A prosthetic hand's forearm shell has a dovetail groove on its back, in which a tensioner block slides forward against a closed end. This part shuts the groove behind the block and fills the open bay at the shell's rear.

Distances run rearward from the closed end; depths from the deck face.
- Groove: 13.0 mm wide at the deck, flanks undercut by 32°, 3.2 mm deep
- Block's foot: ends at 23.6 mm. The gap along its middle is 5.2 mm wide from 17 to 23 mm and 6.4 mm from 13 mm forward
- Stud on the groove's floor, in that gap: 1.6 mm wide, from 7.5 to 11.5 mm
- Bay's edge: at 32 mm on the centreline, curving back to 53 mm at 29.5 mm each side
- Shell: 5 mm thick at the deck; continue its faces
- Foam liner: 3 mm thick, stuck inside the shell; it runs on under this part, where its backing stays on so that the part slides out
- Carries no tendon pull; stays on in daily wear, yet comes off by finger pull, below 25 N
- 40 a year

The tendons pull the block away from this part, so it only has to stay put. I print it in PLA on its deck face: the catch then bends along the layers, and only the curved wings need support.

The body follows the shell's section with a 0.4 mm gap at the seam, measured along the slide. Square to the edge, it narrows to about 0.13 mm at the wings' ends; if a print touches there, file it until the catch closes. A dovetail tongue, 12.6 mm wide and 2.8 mm deep, stops 0.3 mm behind the block's foot, so the two never fight for length.

From it a 4.8 mm wide tab runs up the block's gap and splits into two prongs, each 1.4 mm thick and 10.5 mm long to the barb. The barbs overlap the stud by 0.5 mm a side. Going over it, a prong strains 3 × 1.4 × 0.5 / (2 × 10.5²) = 1 %, which PLA stands, and the wider front of the gap leaves room to spread. The barbs' rear faces are ramped, so that a pull of roughly 15 N should free them; that is to be tested.

The model, in FreeCAD:

```python
"""Dovetail cap. Fills the gauntlet's rear bay; its tongue shuts the groove behind the tensioner block, and its prongs catch on the stud.

The gauntlet is the forearm shell. The origin is on the wrist axis, with x toward the fingertips and z out of the back of the arm:
the groove's closed end is at x = -39, the deck face at z = 22."""

import FreeCAD as App
import Part
from FreeCAD import Vector
from math import radians, tan

LEAD_IN = 0.4
LUG_R = 7
RIM = -LUG_R  # underside of the gauntlet
END_PLAY = 0.3
GAUNTLET_TOP = 20.5
GAUNTLET_ROWS = [  # x, half width, fullness
    (-105, 38.2, 0.68), (-86, 38.8, 0.68), (-67, 37.8, 0.69), (-48, 35.4, 0.72), (-29, 33, 0.76), (-10, 31.4, 0.81), (9, 31, 0.84)]
GAUNTLET_REAR = -102
ARM_TOP, ARM_SHOULDER_Y, ARM_SLOPE, ARM_R = 17, 16.4, 35, 20  # the room for the forearm
DECK_TOP, DECK_W, DECK_FRONT = 22, 38, -17.5
SEAM = [(-71, 0), (-72.5, 12), (-76.5, 20), (-83, 25.5), (-92, 29.5), (-106, 32)]  # half of the dovetail cap's seam
DOVETAIL_CAP_REAR = -91.5
SEAM_GAP = 0.4
DOVETAIL_W, DOVETAIL_DEPTH, DOVETAIL_ANGLE, DOVETAIL_LAND, DOVETAIL_PLAY = 12.6, 2.8, 32, 0.4, 0.2  # the play is at each side; here it parts the prongs from the stud
CATCH_X, CATCH, CATCH_LAND, CATCH_RAMP, CATCH_LEAD, PRONG_T, PRONG_L = -46, 0.7, 0.6, 0.5, 2, 1.4, 10.5  # the ramp behind each barb lets go at a finger's pull
STUD_W = 1.6
BLOCK_REAR = -63
BLOCK_L = 24
BLOCK_FRONT = BLOCK_REAR + BLOCK_L
BLOCK_FOOT_L = BLOCK_L - LEAD_IN


def polygon(points):
    return Part.makePolygon(points + points[:1])


def prism(points, direction):
    return Part.Face(polygon(points)).extrude(direction)


def arch(rows):
    """A solid lofted through arches that stand on the rim."""
    sections = []
    for x, half, full in rows:
        steps = (0, 0.8 * full * full, full)
        flanks = []
        for y in (half, -half):
            flanks.append([Vector(x, y, RIM + f * (GAUNTLET_TOP - RIM)) for f in steps]
                          + [Vector(x, f * y, GAUNTLET_TOP) for f in steps[::-1]])
        flanks[1].reverse()
        edges = [Part.makeLine(Vector(x, -half, RIM), Vector(x, half, RIM))]
        for poles in flanks:
            curve = Part.BezierCurve()
            curve.setPoles(poles)
            edges.append(curve.toShape())
        sections.append(Part.Wire(edges))
    return Part.makeLoft(sections, True, False, False, 8)


def dovetail(stations):
    """A dovetail under the deck's face, through stations (x, growth of each flank); upright lands blunt its edges."""
    top, foot = DECK_TOP - DOVETAIL_LAND, DECK_TOP - DOVETAIL_DEPTH + DOVETAIL_LAND
    spread = (top - foot) * tan(radians(DOVETAIL_ANGLE))
    sections = []
    for x, grow in stations:
        half = DOVETAIL_W / 2 + grow
        flank = [(half + spread, DECK_TOP - DOVETAIL_DEPTH), (half + spread, foot), (half, top), (half, DECK_TOP)]
        sections.append(polygon([Vector(x, y, z) for y, z in flank + [(-y, z) for y, z in flank[::-1]]]))
    return Part.makeLoft(sections, True, True)


def forearm_room():
    """Flats and round bends only, so that a flat sheet of foam lies in it."""
    rear, floor = GAUNTLET_REAR - 5, RIM - 3
    foot = ARM_SHOULDER_Y + (ARM_TOP - floor) / tan(radians(ARM_SLOPE))
    room = prism([Vector(rear, -foot, floor), Vector(rear, foot, floor),
                  Vector(rear, ARM_SHOULDER_Y, ARM_TOP), Vector(rear, -ARM_SHOULDER_Y, ARM_TOP)],
                 Vector(DECK_FRONT - rear, 0, 0))
    bends = [e for e in room.Edges if e.CenterOfMass.z > ARM_TOP - 0.001 and e.BoundBox.XLength > 1]
    return room.makeFillet(ARM_R, bends)


def deck():
    rear = GAUNTLET_REAR + 2
    block = Part.makeBox(DECK_FRONT - rear, DECK_W, 8, Vector(rear, -DECK_W / 2, DECK_TOP - 8))
    sides = [e for e in block.Edges if e.CenterOfMass.z > DECK_TOP - 0.001 and e.BoundBox.XLength > 1]
    return block.makeFillet(0.8, sides)


def behind_seam(gap):
    points = [Vector(x - gap, -y, 0) for x, y in SEAM[:0:-1]] + [Vector(x - gap, y, 0) for x, y in SEAM]
    seam = Part.BSplineCurve()
    seam.interpolate(points)
    plan = Part.Wire([seam.toShape(), Part.makeLine(points[-1], points[0])])
    return Part.Face(plan).extrude(Vector(0, 0, 40))


def side():
    """The cap's outline from the side: upright at the rear, then along the gauntlet's sloping rear edge."""
    slope_z = 6 + (DOVETAIL_CAP_REAR - GAUNTLET_REAR) * (30 - 6) / 18
    outline = [(DOVETAIL_CAP_REAR, RIM), (SEAM[0][0], RIM), (SEAM[0][0], 30), (GAUNTLET_REAR + 18, 30), (DOVETAIL_CAP_REAR, slope_z)]
    return prism([Vector(x, -50, z) for x, z in outline], Vector(0, 100, 0))


shoulder, root, nose = BLOCK_FRONT - BLOCK_FOOT_L - END_PLAY, CATCH_X - PRONG_L, CATCH_X + CATCH_LAND + CATCH_LEAD
inner = STUD_W / 2 + DOVETAIL_PLAY
outer = inner + PRONG_T
tongue = [(SEAM[0][0] - 4, 0), (shoulder - LEAD_IN, 0), (shoulder, -LEAD_IN)]

cap = arch(GAUNTLET_ROWS).fuse(deck()).removeSplitter()
cap = cap.common(behind_seam(SEAM_GAP)).common(side()).cut(forearm_room())

prong = [(root, inner - LEAD_IN), (root + LEAD_IN, inner), (CATCH_X - CATCH_RAMP, inner),
         (CATCH_X, inner - CATCH), (CATCH_X + CATCH_LAND, inner - CATCH), (nose, inner), (nose, outer - LEAD_IN),
         (nose - CATCH_LEAD, outer), (shoulder, outer)]
prongs = prism([Vector(x, y, DECK_TOP) for x, y in prong + [(x, -y) for x, y in prong[::-1]]], Vector(0, 0, -DOVETAIL_DEPTH))
tips = [e for e in prongs.Edges if e.CenterOfMass.x > nose - 0.001 and e.BoundBox.ZLength < 0.1]
prongs = prongs.makeChamfer(2 * LEAD_IN, tips)

result = cap.fuse(dovetail(tongue)).fuse(prongs).removeSplitter()
Part.show(result)
```
